Two folding propeller blades are joined to a drone's motor by this part. The motor's face offers a 6 mm pilot, 3 mm tall, and two M3 threads on a 12 mm circle. The blades pivot on 6 mm press-in bushes 37 mm apart, in line with those threads. Each blade root is 4.5 mm thick, rounded to 7.5 mm radius about its pivot, and needs 0.5 mm washers above and below plus 0.7 mm for a spring washer. A flat bar across the top holds the bushes' upper ends. Blades must swing at least 90° either way and then stop. At 5,400 rpm each pulls outward with 640 N, and its 15 N of lift acts about 140 mm beyond the pivot. Quantity: 1,200 a year.

The blade stack sets the height. A 4 mm base arm plus 4.5 + 1 + 0.7 mm gives a centre post 10.2 mm tall, on which the top bar sits solid.

I mill it from 7075-T6. The arm is 13 mm wide. Beside the 6 mm bush hole it has 28 mm², so even the whole 640 N gives only 23 MPa. Lift is harder on it: 15 N × 140 mm = 2.1 N m on the 7 × 4 mm left beside the hole is about 112 MPa before the bar helps.

The post is 21 mm long and clears the round blade roots by 0.5 mm. A blade turns freely until its straight flank meets the post, at about 94°. The pilot bore and the two 3.4 mm screw holes run right through, and the pilot and bush holes have 0.3 mm lead-ins underneath.

CAD program (CadQuery, mm):

```python
"""Hub."""

import cadquery as cq

M3_CLEAR = 3.4
EDGE = 0.3  # lead-in of the pilot and bush holes
PILOT_D = 6
PIVOT_R = 18.5
HUB_W = 13
HUB_T = 4
HUB_POST = 21
HUB_PCD = 12
ROOT_T = 4.5
WASHER_T = 0.5
PIVOT_D = 6
WAVE_GAP = 0.7
HUB_H = HUB_T + ROOT_T + 2 * WASHER_T + WAVE_GAP

HUB_SCREWS = [(HUB_PCD / 2, 0), (-HUB_PCD / 2, 0)]
PIVOTS = [(PIVOT_R, 0), (-PIVOT_R, 0)]


def make_hub():
    post = cq.Workplane("XY").box(HUB_POST, HUB_W, HUB_H, centered=(True, True, False))
    hub = cq.Workplane("XY").slot2D(2 * PIVOT_R + HUB_W, HUB_W).extrude(HUB_T).union(post)
    for diameter, places in ((PIVOT_D, PIVOTS), (M3_CLEAR, HUB_SCREWS), (PILOT_D, [(0, 0)])):
        hub = hub.cut(cq.Workplane("XY").pushPoints(places).circle(diameter / 2).extrude(HUB_H))
    for diameter, places in ((PIVOT_D, PIVOTS), (PILOT_D, [(0, 0)])):
        lead_in = (
            cq.Workplane("XZ")
            .polyline([(0, 0), (diameter / 2 + EDGE, 0), (diameter / 2, EDGE), (0, EDGE)])
            .close()
            .revolve(360, (0, 0), (0, 1))
        )
        for x, y in places:
            hub = hub.cut(lead_in.translate((x, y, 0)))
    return hub


result = make_hub()
```
